The innermost of three concentric shafts in a robot's forearm drives the tool flange: up to 23 N·m, reversing, at about 4,200 rpm. Positions count from the outer face of its rear ball bearing, 15 × 28 × 7 mm. A spur gear with a 15 mm bore sits from 9.5 to 21.5 mm, and a mitre gear with the same bore from 924.5 to 938 mm, where no press can reach; both have keyways for a 4 mm key. Between them the shaft runs inside a tube of 20 mm bore. Needle cups without inner rings stand at 46.5 to 62.5, 857.5 to 873.5 and 904 to 920 mm, and a plain bush at 471.5 to 491.5 mm. The shaft is pushed through a lip seal and the cups from the rear. 120 a year.

Needles that run straight on the shaft call for a hard, ground surface, and every neighbour has a 15 mm bore. Bought ground shafting gives both along its whole length, so the part is a plain 15 mm bar sawn to 937.5 mm, with only its ends worked.

At 23 N·m the shear stress in the plain bar is 16 × 23,000 / (π × 15³) = 35 MPa, and the shaft winds up by 3°. The longest free span, 409 mm, whirls near 10,900 rpm, over twice the running speed. Without the bush, the 795 mm span would whirl near 2,900.

Each end has a keyway 4 mm wide, 10 long and 2.5 deep. The front end, which leads through seal and cups, has a slender nose 3 mm long; the rear needs only 1 mm. An M5 hole in the front end takes a screw that draws the mitre gear on.

CAD program (CadQuery, mm):

```python
"""Inner shaft. It lies along z, front end up; the brief's datum, at the shaft's rear end, is z = 168.5."""

import cadquery as cq

FOREARM_LENGTH = 1225
KEY_WIDTH, KEY_DEPTH, KEY_LENGTH = 4, 2.5, 10
CASE_BACK = 176
CROSS_SHAFT_X = -105
APEX_X = FOREARM_LENGTH + CROSS_SHAFT_X
SMALL_MITRE_KEY_Z = 22

D = 15
START, END = CASE_BACK - 7.5, APEX_X - 14
KEYWAYS = [184, APEX_X - SMALL_MITRE_KEY_Z]
NOSES = (1, 3)  # length of the taper at each end; it takes as much off the diameter

# a screw in it draws the small mitre gear on
TAP, TAP_DEPTH, PITCH = 5, 10, 0.8
DRILL = TAP - PITCH
DRILL_DEPTH = TAP_DEPTH + 2 * PITCH

shaft = (
    cq.Workplane("XZ")
    .polyline([
        (0, START),
        ((D - NOSES[0]) / 2, START),
        (D / 2, START + NOSES[0]),
        (D / 2, END - NOSES[1]),
        ((D - NOSES[1]) / 2, END),
        (0, END),
    ])
    .close()
    .revolve(360, (0, 0, 0), (0, 1, 0))
)

draw_hole = (
    cq.Workplane("XZ", origin=(0, 0, END))
    .polyline([
        (0, -DRILL_DEPTH - 0.3 * DRILL),
        (DRILL / 2, -DRILL_DEPTH),
        (DRILL / 2, -TAP_DEPTH),
        (TAP / 2, -TAP_DEPTH),
        (TAP / 2, 0.2),
        (0, 0.2),
    ])
    .close()
    .revolve(360, (0, 0, 0), (0, 1, 0))
)

shaft_keyways = (
    cq.Workplane("YZ")
    .workplane(offset=D / 2 - KEY_DEPTH)
    .pushPoints([(0, z) for z in KEYWAYS])
    .slot2D(KEY_LENGTH, KEY_WIDTH, 90)
    .extrude(10)
)

result = shaft.cut(draw_hole).cut(shaft_keyways)
```
